Two motors on a router's head sit under a sheet cover. This is its right side; it also carries half of the spindle's hood. Datum: the carriage's rear face (y, forward positive) and lower edge (z).

- The roof, a folded 1.5 mm sheet, ends at this side's inner face, 98.5 mm from the middle. Its outer line is (170, 536), (170, 595), (125, 630), (−115, 630), (−250, 490), (−250, 285).
- M5 threads in the head at (10, 310), (10, 450) and (−205, 298.5).
- A stop ear sticks out through this side at y = −90 to −50, z = 291 to 306.
- The head travels sideways along a fixed rack, which passes under the ear at y = −80 to −56; its top is at z = 286.
- A 120 mm fan sits inside at (−62, 523), with screws on a 105 mm square. The same screws hold a finger guard on the outside.
- The hood bolts on at y = 90, 116 mm from the middle, at heights of 338 and 500 mm. It weighs about 8 kg, shared by two sides, and its weight acts 230 mm in front.
- The spindle's slide moves just in front of y = 90, up to 98.5 mm from the middle.
- 150 a year.

The side is a flat that follows the roof's line, laser-cut from 1.5 mm DC01 and welded over the roof's edge. Its corners are rounded by 3 mm to match the roof's bends.

The hood needs a face square to this side, so the front edge turns outward into a flange at y = 90. It reaches 130 mm from the middle and runs from z = 300 to 530, with two 5.5 mm holes. Turned outward, it leaves the slide's path free. Half the hood's weight, 40 N at 230 mm over screws 162 mm apart, pulls on the upper screw with about 57 N, which thin sheet can take.

The lower edge has a notch around the stop ear, with 6 mm free at each end and 2 mm above, so that the cover lifts straight off. It must stay open below: the rack runs through it and stands 1 mm higher than the lower edge, at z = 285. The fan blows through a 114 mm hole with four 4.5 mm holes around it. Three more 5.5 mm holes fix the side to the head.

CAD program (OpenSCAD, mm):

```openscad
// Motor cover right.

$fn = 96;
eps = 0.01;

CLEAR_4 = 4.5;  // clearance holes
CLEAR_5 = 5.5;
SKIN = 1.5;  // sheet of the covers; an inner bend radius is one thickness unless it is given

BLOCK_HEIGHT = 30;
PAD = 10;
TOOTH_PITCH = 5;
PINION_TEETH = 20;
PINION_R = PINION_TEETH * TOOTH_PITCH / (2 * PI);
RACK_DROP = 25;  // from a reducer's mounting face to the seat of its rack
REDUCER_PLATE = 15;
GANTRY_Y = 1305;
BEAM_Z = 1096;
BEAM_TUBE = [160, 240, 6];
BEAM_FRONT = BEAM_TUBE[0] / 2;
BEAM_TOP = BEAM_TUBE[1] / 2;
X_RACK_Y = 41.5;
HEAD_Y = GANTRY_Y + BEAM_FRONT + PAD + BLOCK_HEIGHT;
HEAD_Z = 960;
CARRIAGE = [197, 20, 490];
HEAD_HALF = CARRIAGE[0] / 2;
X_PINION = [0, GANTRY_Y + X_RACK_Y - PINION_R - HEAD_Y, BEAM_Z + BEAM_TOP + PAD + RACK_DROP - HEAD_Z];
X_EARS = [-44, -4];
RISER = [30, 40];
SLIDE_Y = CARRIAGE[1] + RISER[1] + BLOCK_HEIGHT;
CASE_PROFILE = [[170, 536], [170, 595], [125, 630], [-115, 630], [-250, 490], [-250, 285]];  // motor cover: y, z
CASE_SCREWS = [[CARRIAGE[1] / 2, 310], [CARRIAGE[1] / 2, 450], [-205, X_PINION[2] + REDUCER_PLATE / 2]];
CASE_FLANGE = [130, [300, 530]];
FAN = [120, 25];
FAN_AT = [-62, 523];
FAN_HOLES = [for (u = [-52.5, 52.5], v = [-52.5, 52.5]) [u, v]];
HOOD_HOLES = [for (z = [338, 500]) [116, SLIDE_Y, z]];

x = HEAD_HALF;
low = CASE_PROFILE[5][1];
edge = SLIDE_Y - 2 * SKIN;
ears = [X_PINION[1] - X_EARS[1] - 6, X_PINION[1] - X_EARS[0] + 6];
notch = X_PINION[2] + REDUCER_PLATE + 2;
shape = [
    CASE_PROFILE[0],
    for (k = [1:4]) [CASE_PROFILE[k][0], CASE_PROFILE[k][1], 2 * SKIN],
    CASE_PROFILE[5],
    [ears[0], low], [ears[0], notch, 2], [ears[1], notch, 2], [ears[1], low],
    [edge, low], [edge, CASE_PROFILE[0][1]]
];

function xy(p) = [p[0], p[1]];
function unit(v) = v / norm(v);

// The arc that rounds the corner p between its neighbours a and b.
function arc(a, p, b, r) =
    let (
        u = unit(a - p),
        v = unit(b - p),
        half = acos(u * v) / 2,
        c = p + unit(u + v) * r / sin(half),
        start = p + u * r / tan(half) - c,
        from = atan2(start[1], start[0]),
        sweep = (180 - 2 * half) * sign(cross(-u, v)),
        n = ceil(abs(sweep) * $fn / 360)
    )
    [for (i = [0:n]) c + r * [cos(from + sweep * i / n), sin(from + sweep * i / n)]];

// A face through [u, v] or [u, v, corner radius].
module outline(points) {
    n = len(points);
    polygon([
        for (i = [0:n - 1])
            each len(points[i]) == 3
                ? arc(xy(points[(i + n - 1) % n]), xy(points[i]), xy(points[(i + 1) % n]), points[i][2])
                : [points[i]]
    ]);
}

// A hole through the side sheet at p = [y, z].
module side_hole(p, d) {
    translate([x - eps, p[0], p[1]])
        rotate([0, 90, 0])
            cylinder(d = d, h = SKIN + 2 * eps);
}

difference() {
    union() {
        translate([x, 0, 0])
            rotate([90, 0, 90])
                linear_extrude(SKIN)
                    outline(shape);

        translate([0, 0, CASE_FLANGE[1][0]])
            linear_extrude(CASE_FLANGE[1][1] - CASE_FLANGE[1][0])
                outline([
                    [CASE_FLANGE[0], SLIDE_Y],
                    [x, SLIDE_Y, 2 * SKIN],
                    [x, edge - 10],
                    [x + SKIN, edge - 10],
                    [x + SKIN, SLIDE_Y - SKIN, SKIN],
                    [CASE_FLANGE[0], SLIDE_Y - SKIN]
                ]);
    }

    for (p = HOOD_HOLES)
        translate(p + [0, eps, 0])
            rotate([90, 0, 0])
                cylinder(d = CLEAR_5, h = SKIN + 2 * eps);

    for (p = CASE_SCREWS)
        side_hole(p, CLEAR_5);

    side_hole(FAN_AT, FAN[0] - 6);

    for (p = FAN_HOLES)
        side_hole(FAN_AT + p, CLEAR_4);
}
```
